This pinion drives the output gear of a 5.9 N·m servo and turns freely on a fixed, hardened Ø2.5 pin. The output gear has 33 teeth of module 0.5, 20° pressure angle and +0.05 shift, a 4.7 mm face, and an axis 11.0 mm from the pin; the ratio is 3.3:1 and the tooth force at stall is 760 N, in both directions. Torque of 1.8 N·m arrives through a 2.8 mm thick steel wheel on the same pin, 0.3 mm beyond the output gear's face, whose hole can be shaped to suit. Play on the pin shows up at the horn, so it must be small, and the yearly need is 10,000.

Ten teeth at module 0.5 give the ratio. So few teeth would be undercut by the hob; a +0.5 shift avoids that (0.42 is the least) and thickens the roots. The tip is trimmed to 6.4 mm across.

The root circle is 4.25 mm and the bore 2.52, so the rim is only 0.87 mm. That is the part's weak spot: with notch effects, the roots come near yield at stall. It is therefore 420 stainless steel, turned, hobbed, hardened and ground.

The toothed length is 5.15 mm, which covers the 4.7 mm face and keeps the end chamfer out of the mesh. For the wheel, the same teeth run on for 2.8 mm, turned down to 5.315 mm. One hobbing pass thus cuts both gear and drive spline, and no press fit has to carry torque on the thin rim.

The bore has 0.02 mm of play. It is reamed before hardening and may need lapping afterwards.

The model, in build123d:

```python
"""Third pinion."""

import math
from collections import namedtuple
from functools import partial
from build123d import *

Gear = namedtuple("Gear", "module teeth shift addendum", defaults=[1.0])
PRESSURE_ANGLE, BACKLASH = 20, 0.015
THIRD_PINION = Gear(0.5, 10, 0.5, 0.9)
CENTRE_PIN_D = 2.5
PIN_PLAY = 0.02
STUB_PRESS = 0.015
GEAR_EDGE = 0.15
THIRD_FACE = 2.8
StubHole = namedtuple("StubHole", "major minor")
THIRD_HOLE = StubHole(5.3, 4.6)
THIRD_PINION_L = 5.15
CENTRE_BORE = CENTRE_PIN_D + PIN_PLAY
THIRD_PINION_SIZES = (THIRD_PINION, THIRD_HOLE, THIRD_FACE, THIRD_PINION_L, CENTRE_BORE)


def polar(r, angle):
    return r * math.cos(angle), r * math.sin(angle)


def tip_d(gear):
    return gear.module * (gear.teeth + 2 * gear.addendum + 2 * gear.shift)


def half_tooth(gear, r):
    """Half the angle that a tooth fills at the radius r."""
    angle, pitch_r = math.radians(PRESSURE_ANGLE), gear.module * gear.teeth / 2
    pressure = math.acos(min(pitch_r * math.cos(angle) / r, 1))
    at_pitch = (gear.module * (math.pi / 2 + 2 * gear.shift * math.tan(angle)) - BACKLASH) / (2 * pitch_r)
    return at_pitch + math.tan(angle) - angle - math.tan(pressure) + pressure


def teeth(gear):
    """Involute spur teeth with profile shift and backlash; the first tooth points along +x."""
    m, z, half_angle = gear.module, gear.teeth, partial(half_tooth, gear)
    base_r, root_r, tip_r = m * z / 2 * math.cos(math.radians(PRESSURE_ANGLE)), m * (z / 2 + gear.shift - 1.25), tip_d(gear) / 2
    foot_r = root_r + m / 4  # under it the tooth space is rounded
    start_r = max(base_r, foot_r)
    radii = [start_r + (tip_r - start_r) * (k / 4) ** 1.5 for k in range(5)]
    with BuildSketch() as wheel:
        with BuildLine():
            for k in range(z):
                middle, step = 2 * math.pi * k / z, 2 * math.pi / z
                for side in (-1, 1):
                    Spline(*[polar(r, middle + side * half_angle(r)) for r in radii])
                    if start_r > foot_r:
                        Line(polar(foot_r, middle + side * half_angle(start_r)), polar(start_r, middle + side * half_angle(start_r)))
                ThreePointArc(polar(tip_r, middle - half_angle(tip_r)), polar(tip_r, middle), polar(tip_r, middle + half_angle(tip_r)))
                ThreePointArc(polar(foot_r, middle + half_angle(start_r)), polar(root_r, middle + step / 2), polar(foot_r, middle + step - half_angle(start_r)))
        make_face()
    return wheel.sketch


def half_section(*points):
    """A turned outline from (diameter, z) points, to revolve about z."""
    with BuildSketch(Plane.XZ) as section:
        Polygon(*[(d / 2, z) for d, z in points], align=None)
    return section.sketch


def pinion_outline(gear, hole, stub, length):
    """(diameter, z) of a pinion's blank, from the stub's end at z = 0 up."""
    seat, top = hole.major + STUB_PRESS, stub + length
    return [(seat - 2 * GEAR_EDGE, 0), (seat, GEAR_EDGE), (seat, stub), (tip_d(gear), stub), (tip_d(gear), top - GEAR_EDGE), (tip_d(gear) - 2 * GEAR_EDGE, top)]


def pinion(gear, hole, stub, length, bore):
    with BuildPart() as part:
        revolve(half_section((bore, 0), *pinion_outline(gear, hole, stub, length), (bore, stub + length)), Axis.Z)
        with BuildSketch():
            Circle(tip_d(gear))
            add(teeth(gear), mode=Mode.SUBTRACT)
        extrude(amount=stub + length, mode=Mode.SUBTRACT)
    return part.part


result = pinion(*THIRD_PINION_SIZES)
```
